Cranked by hand, this screw drives a nut, about 30 mm long, up to 136 mm each way from the middle with the beam level, and this travel may take at most 50 turns. From the middle, it turns in bushes of 12 mm bore from 198 to 212 mm on each side, held in straps that begin at 184 mm. A crank hub sits from 212 to 227 mm on one end, with the crank arm across its outer face, and an end nut from 213 to 244 mm on the other; both have a 12 mm bore and a 5 mm cross hole, at 219.5 and 236.5 mm. The screw is pulled with 4.2 kN, or 8 kN against a stop, and twisted with 21 Nm. The nut also presses it sideways with up to 0.9 kN, until it touches a beam 3 mm away. Greased, 10,000 a year.

272 mm in 50 turns needs a lead of at least 5.44 mm, so I cut a stub trapezoidal thread of 6 mm pitch on 16 mm bar, which takes 45 turns. The core is 12.4 mm.

Sideways bending governs. With bearings about 394 mm apart, 0.9 kN at 90 mm from the middle just bends it by 3 mm: 900 x 107 x 287 / 394 = 70 Nm, or 375 MPa in the core. The 4.2 kN pull adds 35 MPa; bright C45 yields at 500 MPa.

The plain ends are 11.9 mm, to turn in the bushes and pass through hub and end nut. They are thinner than the core, so the thread runs out over them without marking them, and the nut can be screwed on from either end. The thread stops at 183 mm, just short of the straps. A 5 mm hole crosses each end for its pin. The screw is zinc plated.

The part in CadQuery (millimetres):

```python
"""Lead screw. Along Z, the crank's end up. The thread runs out over both journals."""

from math import radians, tan
import cadquery as cq

BEAM_L = 420
PIN_D = 5
SCREW_D, PITCH, FLANK = 16, 6, 15
ROOT_D, ROOT_W = 12.4, 2.5
THREAD_HALF = 183
JOURNAL_D = 11.9
JOURNAL_POINT = 0.8
FLANGE_T = 2
HEX_L = 15
COLLAR_L = 16
PIN_TURNS = (60, 150)  # how the lower and upper cross holes lie about the screw
END_PLAY = 1  # room for the scatter of straps and pin holes, and for the beam's bending
HUB_AT = BEAM_L / 2 + FLANGE_T
END_NUT_AT = -HUB_AT - END_PLAY
SCREW_ENDS = (END_NUT_AT - COLLAR_L - HEX_L, HUB_AT + HEX_L - 0.5)
PINS_AT = (END_NUT_AT - COLLAR_L - HEX_L / 2, HUB_AT + HEX_L / 2)


def thread_turn(floor_d, floor_w, mouth_d):
    """One turn of a trapezoidal groove about Z, from z = 0."""
    mouth_w = floor_w + abs(mouth_d - floor_d) * tan(radians(FLANK))
    helix = cq.Wire.makeHelix(PITCH, PITCH, floor_d / 2)
    return (
        cq.Workplane("XZ")
        .polyline([(floor_d / 2, -floor_w / 2), (mouth_d / 2, -mouth_w / 2), (mouth_d / 2, mouth_w / 2), (floor_d / 2, floor_w / 2)])
        .close()
        .sweep(cq.Workplane(obj=helix), isFrenet=True)
        .val()
    )


groove, turns = thread_turn(ROOT_D, ROOT_W, SCREW_D + 1), THREAD_HALF // PITCH + 1
r, journal = SCREW_D / 2, JOURNAL_D / 2
crest = THREAD_HALF - r + journal

screw = (
    cq.Workplane("XY", origin=(0, 0, SCREW_ENDS[0]))
    .circle(journal)
    .extrude(SCREW_ENDS[1] - SCREW_ENDS[0])
    .faces("<Z or >Z")
    .edges()
    .chamfer(JOURNAL_POINT)
)
blank = (
    cq.Workplane("XZ")
    .polyline([(0, -THREAD_HALF), (journal, -THREAD_HALF), (r, -crest), (r, crest), (journal, THREAD_HALF), (0, THREAD_HALF)])
    .close()
    .revolve(360, (0, 0), (0, 1))
)
thread = cq.Workplane("XY").newObject(
    [groove.moved(cq.Location((0, 0, k * PITCH))) for k in range(-turns - 1, turns + 1)]
)
screw = screw.union(blank).cut(thread)

for z, turn in zip(PINS_AT, PIN_TURNS):
    pin_hole = (
        cq.Workplane("XZ", origin=(0, 0, z))
        .circle(PIN_D / 2)
        .extrude(SCREW_D / 2, both=True)
        .rotate((0, 0, 0), (0, 0, 1), turn)
    )
    screw = screw.cut(pin_hole)

result = screw
```
